The drone's payload box hangs under two belly rails and comes off without tools; its lid stays on the rails. Datum: the box's rim, at its centre; y rearward. The box is 108 x 160 mm outside with 10 mm corners and 2 mm walls. The rails are 12 mm tubes at x ±44, axes 12.5 above the rim, and the keel is 21 above it. Rail hangers 10 mm wide stand at y −101 and 91. Two 7 mm straps go round box and rails at y −34 and 46 and carry the load, 35 N at rest. Until they are tight, the lid must hold the full box by itself. For that, the front wall has a window at x 15 and the rear wall one at x −15, each 16.6 wide, from 17.7 to 22 below the rim. Spray must stay out. One per craft, 100 a year.

Eyes, catches and cover come out as one piece if I sinter it in PA12, on end so that the plate stays flat.

The plate is 3 mm round the edge and 2 mm in the middle, with a skirt that drops 4 mm into the box at 0.3 mm play and keeps spray from the joint. Four eyes of 12.3 mm bore are threaded on the rails. They reach to 0.3 mm from the hangers, so the lid can't slide. At 16 mm outside they end 20.5 mm above the rim, just under the keel. Under each strap a saddle cups the rail, and the pull goes into the tube instead of bending the plate.

At each end a catch hangs outside the wall, 16 mm wide and 2 mm thick. Its 0.8 mm barb enters the window. Over 18 mm of length, snapping it strains the nylon by 1.5 x 2 x 0.8 / 18² = 0.7 percent. The tip slopes outward as a lead-in and as a finger tab.

The skirt can't keep spray out of the two windows: they lie far below it, and under the barb each stays open over 1.5 mm of its height. So I'm asking the box's designer to close each window from inside with a pad centred on it, 21 x 9 mm and 1 mm thick, sintered in one with the wall. The window must be cut just 2 mm deep, so that it ends at the pad. The barb goes in only 0.8 mm and stays 1.2 mm clear, so the catches suit the closed windows as they are. Without the pads, the box isn't proof against spray.

The model, in CadQuery:

```python
"""Box lid."""

import cadquery as cq

PRINT_PLAY = 0.3
WALL = 2
KEEL_Z = 291
LIP = 4
RAIL_D = 12
RAIL_X = 44
HANGER_H = 17
HANGER_W = 10
RAIL_Z = KEEL_Z - HANGER_H / 2
HANGER_YS = (-188, 4)
BOX_W = 108
BOX_L = 160
BOX_Y = -87
BOX_TOP = 270
BOX_R = 10
LID_T = 3
BOX_STRAP_YS = (-121, -41)
CATCH_X, CATCH_W, CATCH_T, CATCH_L, CATCH_BARB = 15, 16, 2, 18, 0.8  # one at each end of the lid; the box hangs on them while it is strapped
EYE_D, EYE_ROOT = 16, (3, 15)  # the lid is threaded on the rails, and stops against the hangers
SIDES = (1, -1)


def rounded_block(width, length, radius, z, height):
    return cq.Workplane("XY", origin=(0, 0, z)).rect(width, length).extrude(height).edges("|Z").fillet(radius)


def rods(y, d, length):
    """A rod on the axis of each rail, from y."""
    return (
        cq.Workplane("XZ", origin=(0, y, RAIL_Z - BOX_TOP))
        .pushPoints([(s * RAIL_X, 0) for s in SIDES])
        .circle(d / 2)
        .extrude(-length)
    )


def make_box_lid():
    lid = rounded_block(BOX_W, BOX_L, BOX_R, 0, LID_T).faces(">Z").edges().chamfer(1.5)
    lid = lid.union(rounded_block(BOX_W - 2 * (WALL + PRINT_PLAY), BOX_L - 2 * (WALL + PRINT_PLAY), BOX_R - WALL, 0, -LIP))
    lid = lid.cut(rounded_block(BOX_W - 4 * WALL, BOX_L - 4 * WALL, BOX_R - 2 * WALL, 1, -LIP - 1))

    # saddles that the straps draw against the rails
    saddles = (
        cq.Workplane("XY", origin=(0, 0, LID_T))
        .pushPoints([(s * RAIL_X, y - BOX_Y) for s in SIDES for y in BOX_STRAP_YS])
        .rect(12, 24)
        .extrude(RAIL_Z - BOX_TOP - 3 - LID_T)
    )
    lid = lid.union(saddles).cut(rods(-BOX_L, RAIL_D, 2 * BOX_L))

    for way, hanger in zip((-1, 1), HANGER_YS):  # eyes, from the lid's end to the hanger
        root = [way * (BOX_L / 2 - back) for back in EYE_ROOT]
        length = abs(hanger - BOX_Y - root[1]) - HANGER_W / 2 - PRINT_PLAY
        roots = (
            cq.Workplane("XY", origin=(0, sum(root) / 2, LID_T))
            .pushPoints([(s * RAIL_X, 0) for s in SIDES])
            .rect(8, EYE_ROOT[1] - EYE_ROOT[0])
            .extrude(RAIL_Z - BOX_TOP - LID_T)
        )
        lid = (
            lid.union(roots)
            .union(rods(root[1], EYE_D, way * length))
            .cut(rods(root[1], RAIL_D + PRINT_PLAY, way * length))
        )

    end = BOX_L / 2
    for s in SIDES:  # a catch, with its lead-in and finger tab
        catch = (
            cq.Workplane(cq.Plane(origin=(s * CATCH_X, 0, 0), xDir=(0, -s, 0), normal=(-s, 0, 0)))
            .polyline([
                (end - 3, 0),
                (end, 0),
                (end, -CATCH_L),
                (end - CATCH_BARB, -CATCH_L),
                (end - CATCH_BARB, -CATCH_L - 1),
                (end + 3, -CATCH_L - 8),
                (end + 3 + CATCH_T, -CATCH_L - 7),
                (end + CATCH_T, -CATCH_L - 1),
                (end + CATCH_T, LID_T - 1),
                (end + CATCH_T - 1, LID_T),
                (end - 3, LID_T),
            ])
            .close()
            .extrude(CATCH_W / 2, both=True)
        )
        lid = lid.union(catch)
    return lid


result = make_box_lid()
```
